At each end of a long rail housing, an end plate needs something to screw to, and this part provides it: two M3 threads facing outward, 39 mm either side of the centre line and 14.5 mm above the rail seats. It stands on the two seats, whose M4 threads lie 30 mm either side of the centre and 6 mm in from the housing's end. Between the seats, shoulders rise 2 mm and reach out to 22.5 mm from the centre; the housing's walls stand at 48 mm. At one end of the housing, the rails' end stops begin 12.5 mm in from the housing's end, in line with the M4 threads. The load is only a knock from a hand, the place is dry and covered, and the yearly need is 600.

Two separate posts would each need squaring up on a single screw. One bridge across both seats squares itself, so I mill it from 6061-T6, 90 mm wide and 12 mm thick, and anodise it. That leaves 3 mm to each wall and 0.5 mm to the end stops.

Its feet start 24 mm from the centre and clear the shoulders by 1.5 mm. The opening between them is 9 mm high, 7 mm over the shoulders, and its corners have a 4.5 mm radius for an end mill. The 12 mm thickness leaves 3.75 mm of metal on each side of the M4 holes. With a height of 19 mm, 3 mm remains above the M3 threads, which run right through so that they can be tapped without a blind end.

CAD program (build123d, mm):

```python
"""Y end block. Bridges the rail seats and carries the end plate.

The origin is on the housing's centre line, 8 mm below the seats and 6 mm in from the housing's end; -x faces outward and z is up.
"""

import math
from build123d import *

LEFT = (-1, 0, 0)
RIGHT = (1, 0, 0)
UP = (0, 0, 1)
BOTH = (-1, 1)
CUT = Mode.SUBTRACT
PITCH = {2.5: 0.45, 3: 0.5, 4: 0.7, 5: 0.8, 6: 1.0}
CLEAR = {3: 3.4, 4: 4.5, 5: 5.5, 6: 6.6}
CBORE = {3: 6.5, 4: 8, 5: 10}
CSINK = {3: 6.72, 4: 8.96}
FOOT_H = 20
LEDGE_Z = 78
CROSS_Z = FOOT_H + LEDGE_Z
FLOOR_T = 6
CARRIAGE_W = 24
ANCHOR_T = 12
ANCHOR_H = 19
AXES = "yxz"
GUIDE = {
    "y": dict(w=15, h=10, pitch=40, holes=11, screw=3, seat=5.5, block=(42, 32, 16), gap=4, bolts=(20, 25), deep=4, span=96, rails=(-30, 30), mid=0),
    "x": dict(w=12, h=8, pitch=25, holes=16, screw=3, seat=3.5, block=(45.4, 27, 13), gap=3, bolts=(20, 20), deep=3.5, span=96, rails=(-27.5, 27.5), mid=0),
    "z": dict(w=15, h=12.5, pitch=60, holes=4, screw=4, seat=7.2, block=(57, 34, 24), gap=4.5, bolts=(26, 26), deep=6, span=116, rails=(42,), mid=-15),
}
RAIL_W = {a: CARRIAGE_W - GUIDE[a]["block"][2] for a in AXES}
Y_FLOOR = CROSS_Z + FLOOR_T
END_LOW = (39, 126.5)
END_BOLTS = 60


def facing(point, normal):
    """A place on a face, with z along its outward normal."""
    return Location(Plane(origin=point, z_dir=normal))


def on(normal, *points):
    return Locations(*[facing(p, normal) for p in points])


def disc(d, z0, z1, mode=Mode.ADD):
    with Locations((0, 0, (z0 + z1) / 2)):
        Cylinder(d / 2, abs(z1 - z0), mode=mode)


def outline(corners, plane=Plane.XY):
    """A face through corners (a, b) or (a, b, radius)."""
    with BuildSketch() as s:
        Polygon(*[c[:2] for c in corners], align=None)
        for c in corners:
            if len(c) > 2 and c[2]:
                fillet(s.vertices().sort_by_distance((*c[:2], 0))[0], c[2])
    return plane * s.sketch


def mirrored(half):
    """The corners of a symmetric outline, from those on its right."""
    return [*half, *[(-c[0], *c[1:]) for c in reversed(half)]]


def bore(d, depth):
    disc(d, -depth, 0, CUT)


def tapped(m, depth, blind=True):
    """A thread; a blind one has its tap drill three pitches deeper, with the drill's point."""
    if not blind:
        return bore(m, depth)
    core, floor = (m - PITCH[m]) / 2, depth + 3 * PITCH[m]
    add(_pin((m / 2, 0), (m / 2, -depth), (core, -depth), (core, -floor), (0, -floor - core * math.tan(math.radians(20)))), mode=CUT)


def clearance(m, depth, counterbore=0, countersink=False):
    bore(CLEAR[m], depth)
    if counterbore:
        bore(CBORE[m], counterbore)
    if countersink:
        add(_pin((CSINK[m] / 2, 0), (0, -CSINK[m] / 2)), mode=CUT)


def _pin(*profile):
    return Solid.revolve(Face(Wire.make_polygon([(r, 0, z) for r, z in ((0, 0), *profile)])), 360, Axis.Z)


def along(section, direction, start, end):
    """Extrudes a section that stands at the origin from start to end along direction."""
    extrude(Pos(Vector(direction) * start) * section, end - start, dir=direction)


seat = RAIL_W["y"]
with BuildPart() as p:
    along(outline(mirrored([(45, seat + ANCHOR_H, 1), (45, seat, 0.5), (24, seat, 0.5), (24, seat + 9, 4.5)]), Plane.YZ), RIGHT, -ANCHOR_T / 2, ANCHOR_T / 2)
    with on(UP, *[(0, s * END_BOLTS / 2, seat + ANCHOR_H) for s in BOTH]):
        clearance(4, ANCHOR_H)
    with on(LEFT, *[(-ANCHOR_T / 2, s * END_LOW[0], END_LOW[1] - Y_FLOOR) for s in BOTH]):
        tapped(3, ANCHOR_T, False)

result = p.part
```
